This is the motor arm of a quadcopter that students crash daily. One design must serve all four corners; two are fitted upside down. That makes 8,000 a year.

Datum: middle of the craft, x along the arm, y toward the nose on a front arm, in mm. The motor sits at (107.5, 0). It has M3 holes on circles of 16 to 19, a shaft clip needing 7 of clearance and a 28 bell.

Two flat plates clamp the root with M3 screws at (41.7, 0), (27.9, 13.8) and (21.5, 1.9). An M2 screw may also pass at (14.1, 1.2). The neighbouring arms begin at lines through the datum at +50° and −40°.

The last M3 screw and the M2 screw carry the electronics and must stay in place, merely slackened, while an arm is swapped.

Thrust is 15 N, and the motor may rise 0.5 at most. The tip must survive 100 N from any side.

A flat arm can be turned over, so one routed piece covers all four corners if both faces carry the same chamfers and lead-ins. I use 5 mm carbon/epoxy sheet with fibres along the arm, at 50 GPa and 600 MPa.

The shank is 10 mm wide. At the outermost screw 6.8 mm remains beside the hole, so 100 N on the tip gives 100 × 83 / 27.2 = 305 MPa after the chamfers, about half the strength. Thrust lifts the motor about 0.3 mm, or 0.4 mm if the root gives.

Two screws get closed holes. The electronics screws get an open fork, 3.2 mm wide and angled 5° to the arm, so the arm slides off them. The root's edges stop 0.05 mm short of the neighbours' lines, so the roots back each other up in a sideways hit.

The pad has an 8 mm centre hole and four slots covering both hole circles. Its point stands 21 mm from the motor axis, beyond the 14 mm radius of the bell.

The part in FreeCAD (millimetres):

```python
"""Arm. The front right arm; turned over it is the front left one."""

import math
import FreeCAD as App
import Part
from FreeCAD import Vector

WHEELBASE = 215
ARM_ANGLE = 50  # from the centre line: a squashed X
MOTOR_R = WHEELBASE / 2
ARM_SCREW_R = 41.7
MID_POST = (28.5, 12.5)
STACK = 30.5  # flight controller pattern 30.5 x 30.5, M3
M3_HOLE = 3.2
LEAD_IN = 0.3  # at the mouths of the screw holes
ARM_T = 5
EDGE_CHAMFER = 0.4
KNURL_D = 6  # diameter of the standoff that stands over MID_POST; the root's ear there matches it


def swap(a, b):
    """From (forward, sideways) on the frame to (along, across) on an arm, and back."""
    c, s = math.cos(math.radians(ARM_ANGLE)), math.sin(math.radians(ARM_ANGLE))
    return a * c + b * s, a * s - b * c


def on_arm(circle):
    return (*swap(*circle[:2]), circle[2])


SHANK_W = 10
ARM_SCREW = swap(ARM_SCREW_R, 0)
NECK_R = 9
NECK = (*swap(40, SHANK_W / 2 + NECK_R), -NECK_R)
BAY = (0, 32.2, -15)
POST_EAR = (*MID_POST, KNURL_D / 2)
ROOT_NOTCH = (23.5, 0, -9.5)  # between the middle standoffs
STACK_SCREW = (STACK / 2, STACK / 2)
MOTOR_PAD_R = 13.6
MOTOR_HOLE = 8
MOTOR_CIRCLES = (16, 19)  # motor base of the 22 and 23 series: opposite M3 holes 16 to 19 apart
MOTOR_SLOT_W = 3.1
ROOT_R = 1
ROOT_PLAY = 0.1  # neighbouring roots butt within this
ROOT_EDGE = ROOT_R + ROOT_PLAY / 2
FORK_W = M3_HOLE
PRONG_R = 0.6
PRONG_EDGE = PRONG_R + ROOT_PLAY / 2
PRONG_TIP = PRONG_EDGE + (FORK_W / 2 + PRONG_R) * math.sqrt(2)
FORK = [(PRONG_TIP, PRONG_EDGE, PRONG_R), (*STACK_SCREW, -FORK_W / 2), (PRONG_EDGE, PRONG_TIP, PRONG_R)]
ARM_HOLES = [swap(*ARM_SCREW), swap(*MID_POST)]
ARM_OUTLINE = [
    *map(on_arm, FORK), on_arm((ROOT_EDGE, 16.2, ROOT_R)), on_arm(BAY),
    (43, -SHANK_W / 2 - 60, -60), (83.5, -SHANK_W / 2 - 24, -24),  # shank
    (MOTOR_R, 0, MOTOR_PAD_R), (130, 3.5, -9), (124.8, 11.6, 0.6), (113.7, -21, 35),  # pad and its point
    (85, SHANK_W / 2 + 15, -15), on_arm(NECK), on_arm(POST_EAR),
    on_arm(ROOT_NOTCH), on_arm((12.9, ROOT_EDGE, ROOT_R)),
]


def outline(circles):
    """The face inside the circles and their tangents."""
    ring = [(Vector(x, y, 0), r) for x, y, r in circles]
    following = ring[1:] + ring[:1]
    runs = []
    for (a, ra), (b, rb) in zip(ring, following):
        d = b - a
        angle = math.atan2(d.y, d.x) - math.asin((rb - ra) / d.Length)
        heading = Vector(math.cos(angle), math.sin(angle), 0)
        left = Vector(-heading.y, heading.x, 0)
        runs.append((a - left * ra, b - left * rb, heading))
    edges = []
    for (start, end, heading), (onward, _, turned), (centre, r) in zip(runs, runs[1:] + runs[:1], following):
        middle = centre + (heading - turned).normalize() * abs(r)
        edges.append(Part.LineSegment(start, end).toShape())
        edges.append(Part.Arc(end, middle, onward).toShape())
    return Part.Face(Part.Wire(edges))


def motor_slot():
    """A slot along x, its ends on the two motor circles about the origin."""
    near, far = MOTOR_CIRCLES[0] / 2, MOTOR_CIRCLES[1] / 2
    w = MOTOR_SLOT_W / 2
    wire = Part.Wire([
        Part.LineSegment(Vector(near, -w, 0), Vector(far, -w, 0)).toShape(),
        Part.Arc(Vector(far, -w, 0), Vector(far + w, 0, 0), Vector(far, w, 0)).toShape(),
        Part.LineSegment(Vector(far, w, 0), Vector(near, w, 0)).toShape(),
        Part.Arc(Vector(near, w, 0), Vector(near - w, 0, 0), Vector(near, -w, 0)).toShape(),
    ])
    return Part.Face(wire).extrude(Vector(0, 0, ARM_T))


arm = outline(ARM_OUTLINE).extrude(Vector(0, 0, ARM_T))
rims = [e for e in arm.Edges if e.BoundBox.ZLength < 0.1]  # all round the top and the bottom
arm = arm.makeChamfer(EDGE_CHAMFER, rims)

motor = Vector(MOTOR_R, 0, 0)
cuts = [Part.makeCylinder(MOTOR_HOLE / 2, ARM_T, motor)]
for angle in (45, 135, 225, 315):
    cuts.append(motor_slot().rotated(Vector(0, 0, 0), Vector(0, 0, 1), angle).translated(motor))

for x, y in ARM_HOLES:
    r = M3_HOLE / 2
    cuts.append(Part.makeCylinder(r, ARM_T, Vector(x, y, 0)))
    cuts.append(Part.makeCone(r + LEAD_IN, r, LEAD_IN, Vector(x, y, 0)))
    cuts.append(Part.makeCone(r, r + LEAD_IN, LEAD_IN, Vector(x, y, ARM_T - LEAD_IN)))

result = arm.cut(cuts)
Part.show(result)
```
